An angle sensor reads a small magnet that turns with a motor's shaft. The magnet needs a mount on the shaft's tail. Distances run from the tail's end, away from the motor.
- Tail: steel, 7.97 mm diameter. Its last 6 mm have a flat, 3.4 mm from the axis.
- Magnet: disc 10 × 2.5 mm, magnetised across its diameter.
- Sensor: its face lies at 5.5 mm, on the axis, and wants 1 to 2 mm of air to the magnet.
- A fixed wall of 20 mm bore surrounds the mount. It is fitted after the mount, and comes off before it.
- Speed up to 4000 rpm, both ways; about 115 °C.
- The mount must be removable and go back at the same angle.
- Steel near the magnet weakens and bends its field.
- Yearly need: 20,000.

The mount has to be non-magnetic and true to the shaft. Free-cutting brass, turned from bar, gives both.

An 8 mm bore, 6 mm deep, fits the tail and bottoms on its end, so the axial position needs no setting. At the other end a 10.05 mm pocket takes the whole 2.5 mm magnet, which is glued in. Between them 1.5 mm of brass keeps the steel shaft away from the magnet. The total of 10 mm puts the magnet's face 4 mm beyond the tail, which leaves 1.5 mm of air to the sensor.

An M3 set screw, 3 mm from the open end, bears on the middle of the flat. It locks the mount and brings it back to the same angle.

The outside is 15 mm. That gives the screw 3.5 mm of thread, hides a 4 mm long screw completely, and leaves 2.5 mm to the fixed wall.

The model, in FreeCAD:

```python
"""Magnet holder. z = 0 lies at the bore's open end, and -z points away from the motor; the shaft's tail ends at z = -6."""

import FreeCAD as App
import Part
from FreeCAD import Vector

TAIL_D = 8
HOLDER_D, HOLDER_L, HOLDER_BORE_L, HOLDER_SCREW_AT = 15, 10, 6, -3
SENSOR_MAGNET = (10, 2.5)


def section(profile):
    points = [Vector(x, 0, z) for x, z in profile]
    return Part.Face(Part.makePolygon(points + points[:1]))


MAGNET_POCKET = SENSOR_MAGNET[0] + 0.05

r = HOLDER_D / 2
holder = section([(0, -HOLDER_BORE_L), (TAIL_D / 2, -HOLDER_BORE_L), (TAIL_D / 2, -0.3), (TAIL_D / 2 + 0.3, 0), (r - 0.3, 0), (r, -0.3),
                  (r, 0.3 - HOLDER_L), (r - 0.3, -HOLDER_L), (MAGNET_POCKET / 2, -HOLDER_L), (MAGNET_POCKET / 2, SENSOR_MAGNET[1] - HOLDER_L),
                  (0, SENSOR_MAGNET[1] - HOLDER_L)]).revolve(Vector(0, 0, 0), Vector(0, 0, 1), 360)
holder = holder.cut(Part.makeCylinder(3 / 2, r + 1, Vector(0, 0, HOLDER_SCREW_AT), Vector(0, 1, 0)))

result = holder
Part.show(result)
```
